This is the body of an LC fibre plug. It latches in the port and guides a sprung barrel. Sizes in mm: x back from its nose, z up from the fibre axis.

- Port: body 4.42 to 4.52 square; nose bore 3.1, 3.4 deep; catch at x 8.5 to 8.7, 4.3 wide, top at z 5.05, sinking 0.8 to release.
- Barrel: 1.9 round, then a 45° cone, 2.15 across at x 3.85, up to a 2.7 hexagon with one flat upward. Slides back 1.2.
- Rear cap, pushed in from behind: spigot 3.4 square at x 7.2, widening 0.6° a side; side barbs reaching 2.08 from the axis, 2.1 high, x 8.35 to 10; top tongue 1.9 wide from x 4.35; shoulder at x 16.55.
- Clip: 4.57 square pocket from x 13.75, roof notches 2.6 wide ending at x 15.7; thumb plate at z 7.1, from x 13.2 back.
- Pull 40 N. Room air, V-0. 200,000 a year.

The port fixes most of the outside, so the work is in the latch and the thin socket. V-0 polyamide 6 fills walls that thin from 0.51 to 0.41 mm. At 4.47 mm square, the body can swell 0.8 % and still fit.

The latch blade is 0.72 mm thick at the root. Pressed 12.5° over about 4 mm, it strains by 0.36 × 0.218 / 4 = 2 %, and a heel then lands on the body. The lever rises at 14° to a horn 0.1 mm below the thumb plate.

A 2 mm slit lets the side walls open over the barbs, which drop into windows 2.5 mm high. The socket is 0.15 mm deeper than the spigot sits, so they can.

The mould parts along the latch's middle. Windows and latch gap lie along its pull, and slides from both ends core the bores. The pull acts above the blade's middle and bends it, so 40 N needs a test.

CAD program (CadQuery, mm):

```python
"""Housing."""

from math import cos, radians, sin, tan
import cadquery as cq

draft, play, end_play = 0.6, 0.05, 0.15
frame, frame_r, nose_chamfer = 4.47, 0.4, 0.25
recess_d, recess_depth = 3.1, 3.4
catch_x = 8.6
root_x, root_top, root_w = 1.15, 3.4, 3.3
ear_w, ear_top, ear_h, ramp_x, ramp_z, ramp_len = 4.3, 5.05, 0.7, 6.5, 3.95, 1.4
lever_w, lever_slope = 2.3, 14
flex_x, latch_gap, gap_end, knee_x, bow_r = 3, 0.45, 0.6, 3.6, 15
horn_x, horn_top, horn_r = 12.4, 7, 0.3
window_x, window_len, window_h, window_r = 8.2, 1.8, 2.5, 0.2
housing_len, lever_end, heel_x, heel_r = 16.4, 15.2, 13.2, 0.55  # under the clip and its trigger
seat_d, seat_x, key_af, slit_x, slit_w = 2.15, 3.85, 2.85, 4.2, 2
stroke = 1.2
flange_af = 2.7
flange_end = 6
spigot = 3.4
spigot_r = 0.4
spigot_x = flange_end + stroke


def taper(length, angle=draft):
    return length * tan(radians(angle))


def turned(*steps):
    """A solid about X through the steps (x, diameter)."""
    points = [(steps[0][0], 0), *[(x, d / 2) for x, d in steps], (steps[-1][0], 0)]
    return cq.Workplane("XY").polyline(points).close().revolve(360, (0, 0, 0), (1, 0, 0))


def nose_bore():
    return turned((0, recess_d + taper(recess_depth)), (recess_depth, recess_d - taper(recess_depth)), (recess_depth, seat_d), (seat_x, seat_d))


def rear_bore():
    """The barrel's cone seat, the hexagon that keys it, and the square socket for the rear cap"""
    key_x, socket_x = seat_x + (flange_af - seat_d) / 2, spigot_x - end_play
    key = (
        cq.Workplane("YZ", origin=(key_x, 0, 0))
        .polygon(6, key_af / cos(radians(30)))
        .extrude(socket_x - key_x, taper=-draft)
    )
    socket = (
        cq.Workplane("YZ", origin=(socket_x, 0, 0))
        .placeSketch(cq.Sketch().rect(spigot + play, spigot + play).vertices().fillet(spigot_r))
        .extrude(housing_len - socket_x, taper=-draft)
    )
    # A slit under the lever lets the socket spread over the barbs; the cap's tongue fills it and the clip holds it shut
    slit = (
        cq.Workplane("XY")
        .moveTo(housing_len, 0)
        .slot2D(2 * (housing_len - slit_x), slit_w)
        .extrude(frame / 2)
    )
    return key.union(turned((seat_x, seat_d), (key_x, flange_af))).union(socket).union(slit)


def latch():
    """Root, a long bowed blade that thickens toward the ears, and the lever, on whose horn the trigger bears."""
    top = frame / 2
    bow_x = flex_x + bow_r * sin(radians(lever_slope))
    bow_z = top + latch_gap + bow_r * (1 - cos(radians(lever_slope)))
    under_z = bow_z + taper(lever_end - bow_x, lever_slope)
    half = (
        cq.Workplane("XZ")
        .moveTo(flex_x, top)
        .lineTo(root_x, top)
        .lineTo(root_x, root_top - frame_r)
        .tangentArcPoint((root_x + frame_r, root_top), relative=False)
        .lineTo(knee_x, root_top)
        .tangentArcPoint((ramp_x, ramp_z), relative=False)
        .lineTo(ramp_x + ramp_len, ear_top)
        .lineTo(catch_x, ear_top)
        .lineTo(horn_x, ear_top + taper(horn_x - catch_x, lever_slope))
        .lineTo(horn_x, horn_top - horn_r)
        .tangentArcPoint((horn_x + horn_r, horn_top), relative=False)
        .lineTo(lever_end - horn_r, horn_top)
        .tangentArcPoint((lever_end, horn_top - horn_r), relative=False)
        .lineTo(lever_end, under_z)
        .lineTo(bow_x, bow_z)
        .tangentArcPoint((flex_x, top + latch_gap), relative=False)
        .ellipseArc(gap_end, latch_gap / 2, 90, 270)
        .close()
        .extrude(root_w / 2)
    )
    # The heel stops on the housing once the ears are clear of the port
    heel = (
        cq.Workplane("XZ")
        .moveTo(heel_x, under_z - taper(lever_end - heel_x, lever_slope))
        .circle(heel_r)
        .extrude(root_w / 2)
    )
    # The latch is wide up to the catch, and narrow behind it
    side = (
        cq.Workplane("XY")
        .box(housing_len - catch_x, frame, 2 * frame, centered=False)
        .translate((catch_x, -lever_w / 2 - frame, 0))
    )
    return half.union(heel).cut(side).mirror("XZ", union=True)


housing = (
    cq.Workplane("XY")
    .box(housing_len, frame, frame, centered=(False, True, True))
    .edges("|X")
    .fillet(frame_r)
    .faces("<X")
    .chamfer(nose_chamfer)
)

# Ears: a ramp leads into the port, the square back catches in it, the raised underside clears its rails
ears = (
    cq.Workplane("XZ", origin=(0, ear_w / 2, 0))
    .polyline([(ramp_x, ramp_z), (catch_x, ear_top - ear_h), (catch_x, ear_top), (ramp_x + ramp_len, ear_top)])
    .close()
    .extrude(ear_w)
)

# Windows for the rear cap's barbs
windows = (
    cq.Workplane("XY")
    .box(window_len, frame, window_h)
    .edges("|Y")
    .fillet(window_r)
    .translate((window_x + window_len / 2, 0, 0))
)

result = housing.union(latch()).union(ears).cut(nose_bore()).cut(rear_bore()).cut(windows)
```
